- Lifts one corner of a 178 g indoor quadcopter; turns clockwise seen from above and blows down.
- Hangs under its motor. Datum: the motor bell's lower face, on the shaft axis.
- Shaft: 1.5 mm, reaching 4.6 mm below that face, with a fine knurl from 0.6 to 3.6 mm.
- Runs in a 54 mm bore; the guard's lower edge is 10.5 mm below the datum.
- Duty: about 0.45 N at 27,000 rpm in hover, 1.2 N and 7 mNm at 44,000 rpm, and up to 48,000 rpm when unloaded.
- The buyer changes it by hand, without tools, pushing with up to 50 N.
- It may touch curtains and furniture indoors.
- 24,000 a year.

Thrust presses this propeller up against the bell, so a push fit is enough. The hub is 7 mm across and 5 mm high, with a 1.49 mm bore. The shaft's knurl bites into it and carries the torque, and a small cone at the top guides the shaft in.

Three blades, of about two-inch pitch near their tips, reach 25.4 mm from the axis and leave 1.6 mm to the bore. They are aerofoils with 0.3 mm edges, 1.3 mm thick at the root and 1.1 mm from 10 mm outward. That is thick for the air, but such a narrow blade then fills reliably in the mould.

I use polycarbonate, which bends before it breaks. At 48,000 rpm a blade of 0.2 g, centred 14 mm out, pulls with 71 N. Over about 4.8 mm² at the hub that is 15 MPa, a quarter of what the material bears.

The part in FreeCAD (millimetres):

```python
"""Clockwise propeller, the way up that it flies. z = 0 is the hub's lower face; the datum, at the bell, is z = 5."""

import math

import FreeCAD as App
import Part
from FreeCAD import Vector

DRAFT = 0.6
PRESS = 0.01
SIDES = (1, -1)
SHAFT_D = 1.5
HUB_D, HUB_H, HUB_BORE, BLADES = 7, 5, SHAFT_D - PRESS, 3
BLADE_T = 1.1  # polycarbonate needs a wall of 1 to fill
BLADE = [(2.5, 1.5, -1.5, 2.2, 1.3), (6, 2.8, -3.2, 3.1, 1.2), (10, 3.7, -4.8, 3.6, BLADE_T), (14, 3.7, -5.1, 3.6, BLADE_T), (19, 3.2, -4.4, 3, BLADE_T), (23, 2.7, -3.6, 2.1, BLADE_T),
         (25.2, 2.2, -3, 1.6, BLADE_T)]
BLADE_CAMBER = 0.02
BLADE_EDGE = 0.3
AEROFOIL = [(0, 0), (0.06, 0.65), (0.3, 1), (0.7, 0.9), (0.92, 0.62), (1, 0)]  # share of the chord, and of the thickness beyond that of the edges


def blade_line(station, hand):
    """Leading end, middle and trailing end of a section's camber line."""
    r, lead, trail, rise, _ = station
    middle = HUB_H / 2 + BLADE_CAMBER * (lead - trail)
    return [Vector(r, hand * lead, (HUB_H + rise) / 2), Vector(r, hand * (lead + trail) / 2, middle), Vector(r, hand * trail, (HUB_H - rise) / 2)]


def blade_section(station, hand):
    """An aerofoil, thickest at three tenths of its chord, with a land at each edge."""
    lead, middle, trail = blade_line(station, hand)
    camber, steep = Part.Arc(lead, middle, trail), (lead - trail).Length / abs(lead.y - trail.y)
    start, sweep = camber.FirstParameter, camber.LastParameter - camber.FirstParameter
    back, face = ([camber.value(start + sweep * t) + Vector(0, 0, way * steep * (BLADE_EDGE + (station[-1] - BLADE_EDGE) * share) / 2) for t, share in AEROFOIL] for way in SIDES)
    upper, lower = Part.BSplineCurve(), Part.BSplineCurve()
    upper.interpolate(back)
    lower.interpolate(face[::-1])
    return Part.Wire([
        upper.toShape(),
        Part.LineSegment(back[-1], face[-1]).toShape(),
        lower.toShape(),
        Part.LineSegment(face[0], back[0]).toShape(),
    ])


hand = -1

blade = Part.makeLoft([blade_section(station, hand) for station in BLADE], True, False, False, 8)

prop = Part.makeCone(HUB_D / 2, HUB_D / 2 - HUB_H * math.tan(math.radians(DRAFT)), HUB_H)
prop = prop.multiFuse([blade.rotated(Vector(0, 0, 0), Vector(0, 0, 1), i * 360 / BLADES) for i in range(BLADES)]).removeSplitter()
prop = prop.cut(Part.makeCylinder(HUB_BORE / 2, 3 * HUB_H, Vector(0, 0, -HUB_H)))
# lead-in for the shaft
prop = prop.cut(Part.makeCone(HUB_BORE / 2 - 0.1, HUB_BORE / 2 + 0.3, 0.4, Vector(0, 0, HUB_H - 0.4)))

result = prop
Part.show(result)
```
